We need the part that hangs a rover arm's azimuth actuator under a shelf and stops its swing. Two a year.

Datum: azimuth axis, shelf face z = 0, rover toward +x.
- Shelf: M5 bolts at x 48 and 70, y ±16; 4 mm dowels at (59, ±18).
- Actuator, titanium, delivered assembled: a 77 mm flange rests on z = 0, with a 47 mm barrel below and a 63 mm flange under that. M4 screws at ±30° and ±90°, 3 mm dowels at ±60°, all on a 66 mm circle.
- Underneath: connector panel, M4 at (80.5, ±18); socket posts, M2 at (59 ±9.15, 0).
- The arm's cheek, at mid travel, has its edge in plane x = -31 and its back in plane y = -25. Stop it at 80.5° each way; a blow is 90 N m, about 3 kN.
- A passing flange comes within 41 mm of the axis at z = -8, and 48 mm at z = 0.

It works down to -105 °C.

The actuator arrives with a flange at each end. A round hole that let the 63 mm one through would break into the M4 threads, whose inner edges lie on a 62 mm circle. So the bracket is a fork, 47.6 mm wide and open toward the arm, into which the 47 mm barrel slides sideways.

I cut it from 8 mm titanium plate. It shrinks with the titanium housing; in aluminium, the two dowels 57 mm apart would be pulled about 0.1 mm off pitch at -105 °C. Laser cutting needs no tooling for two a year. The M4 threads run through the full 8 mm.

The outline carries both stops. A shoulder beside the shelf end meets the cheek's edge, and one prong of the fork meets its back. Each face is laid out along the cheek's plane turned by 80.5°, so they meet flat. The faces are left with stock and milled, because they set the end of travel. The prong is bevelled at 45° underneath, starting 38.65 mm from the axis, to let the passing flange through.

CAD program (CadQuery, mm):

```python
"""Base bracket. Bolts under the rover's front shelf, holds the azimuth housing and stops the yoke; its top is z = 0."""

import math
import cadquery as cq

SHOULDER_REACH, SHOULDER_SIDE = 68, 65  # upper arm's root from the azimuth axis, along and across the arm
TRAVEL = {"azimuth": 160, "elevation": 70, "elbow": 290, "wrist": 340, "turret": 350}
OVERTRAVEL = 0.5  # from each end of travel to the hard stop, degrees
SLIP = 0.02
EDGE = 0.3  # lead-in chamfer
CLEAR = {1.6: 1.8, 2: 2.4, 3: 3.4, 4: 4.5, 5: 5.5}
DOWEL = 3  # the hardened pins that clock and drive the joints
RING_D, RING_FACE, RING_T, RING_PCD = 77, -10, 4, 66  # the housing's front flange
MOUNT_ANGLES = (-90, -30, 30, 90)
MOUNT_DOWELS = (-60, 60)
FORK_W = 47.6
AZIMUTH_STOP, STOP_SHOULDER, STOP_PRONG, STOP_CORNER = TRAVEL["azimuth"] / 2 + OVERTRAVEL, 35, 38.5, 5.2  # the faces end so far along the cheek's edge and back
PRONG_BEVEL = RING_D + EDGE  # from this circle the prong is bevelled underneath, so that the elevation housing's rear flange swings past
PLATE_8, BASE_L, BASE_W, FORK_TIP = 8, 92, 48, 8
BASE_BOLTS, BASE_DOWELS = [(x, y) for x in (48, 70) for y in (-16, 16)], [(59, -18), (59, 18)]  # the rover's shelf
BASE_DOWEL = 4
PANEL_X = 93
BULKHEAD_SCREWS = [(PANEL_X - 12.5, y) for y in (-18, 18)]
CHEEK_EDGE = 37
DOME_OFFSET = 18
SOCKET_HOLES = 18.3  # MIL-DTL-83513: the jackscrews' spacing
SOCKET_ON_BASE = 59


def polar(radius, angle):
    return radius * math.cos(math.radians(angle)), radius * math.sin(math.radians(angle))


def turned(x, y, angle):
    """The point turned about the azimuth axis."""
    return polar(math.hypot(x, y), math.degrees(math.atan2(y, x)) + angle)


def circle_of(pcd, angles):
    return [polar(pcd / 2, a) for a in angles]


def nearest(point):
    """Selects the plate's upright edge nearest to a point of its outline."""
    return cq.selectors.NearestToPointSelector((*point, -PLATE_8 / 2))


CHEEK_Y = DOME_OFFSET - SHOULDER_SIDE - RING_FACE + RING_T  # the cheek's front face


def stop_faces():
    """The inner and outer ends of the base's two stops: the shoulder that the cheek's edge meets, and the prong that its back meets."""
    edge, back = CHEEK_EDGE - SHOULDER_REACH, CHEEK_Y + PLATE_8
    return ([turned(edge, -reach, AZIMUTH_STOP) for reach in (FORK_W / 4, STOP_SHOULDER)],
            [turned(-reach, back, -AZIMUTH_STOP) for reach in (FORK_W / 2, STOP_PRONG)])


shoulder, prong = stop_faces()

shoulder_stop = (
    cq.Workplane("XY")
    .polyline([*shoulder, (BASE_BOLTS[0][0], -BASE_W / 2), (0, 0)])
    .close()
    .extrude(-PLATE_8)
    .edges("|Z").edges(nearest(shoulder[1]))
    .fillet(2)
)
prong_stop = (
    cq.Workplane("XY")
    .polyline([(0, 0), (-FORK_TIP, math.sqrt(RING_D**2 / 4 - FORK_TIP**2)), prong[1], prong[0]])
    .close()
    .extrude(-PLATE_8)
    .edges("|Z").edges(nearest(prong[1]))
    .fillet(1)
)
behind_tips = cq.Workplane("XY").center(-FORK_TIP - RING_D / 2, 0).rect(RING_D, 2 * RING_D).extrude(-PLATE_8)
# Room for a shoulder housing's barrel, open to one side.
fork_slot = cq.Workplane("XY").center(-RING_D / 2, 0).slot2D(RING_D + FORK_W, FORK_W).extrude(-PLATE_8)
bevel = (
    cq.Workplane("YZ")
    .polyline([
        (PRONG_BEVEL / 2, -PLATE_8),
        (PRONG_BEVEL / 2 + 2 * PLATE_8, -PLATE_8),
        (PRONG_BEVEL / 2 + 2 * PLATE_8, PLATE_8),
    ])
    .close()
    .revolve(90, (0, 0, 0), (0, 1, 0))
)

base = (
    cq.Workplane("XY")
    .circle(RING_D / 2)
    .extrude(-PLATE_8)
    .union(cq.Workplane("XY").center(BASE_L / 2, 0).rect(BASE_L, BASE_W).extrude(-PLATE_8))
    .edges("|Z")
    .fillet(6)
    .cut(behind_tips)
    .union(shoulder_stop)
    .union(prong_stop)
    .edges("|Z").edges(nearest(shoulder[0]))
    .fillet(STOP_CORNER)
    .cut(fork_slot)
    .edges("|Z")
    .filter(lambda e: abs(e.Center().x + FORK_TIP) < 0.01 and e.Center().y < 0)
    .fillet(2)
    .cut(bevel)
    .pushPoints(circle_of(RING_PCD, MOUNT_ANGLES))
    .hole(4)
    .pushPoints(circle_of(RING_PCD, MOUNT_DOWELS))
    .hole(DOWEL + SLIP)
    .pushPoints(BASE_BOLTS)
    .hole(CLEAR[5])
    .pushPoints(BASE_DOWELS)
    .hole(BASE_DOWEL + SLIP)
    .pushPoints(BULKHEAD_SCREWS)
    .hole(4)
    .pushPoints([(SOCKET_ON_BASE + side * SOCKET_HOLES / 2, 0) for side in (-1, 1)])
    .hole(2)
)

result = base
```
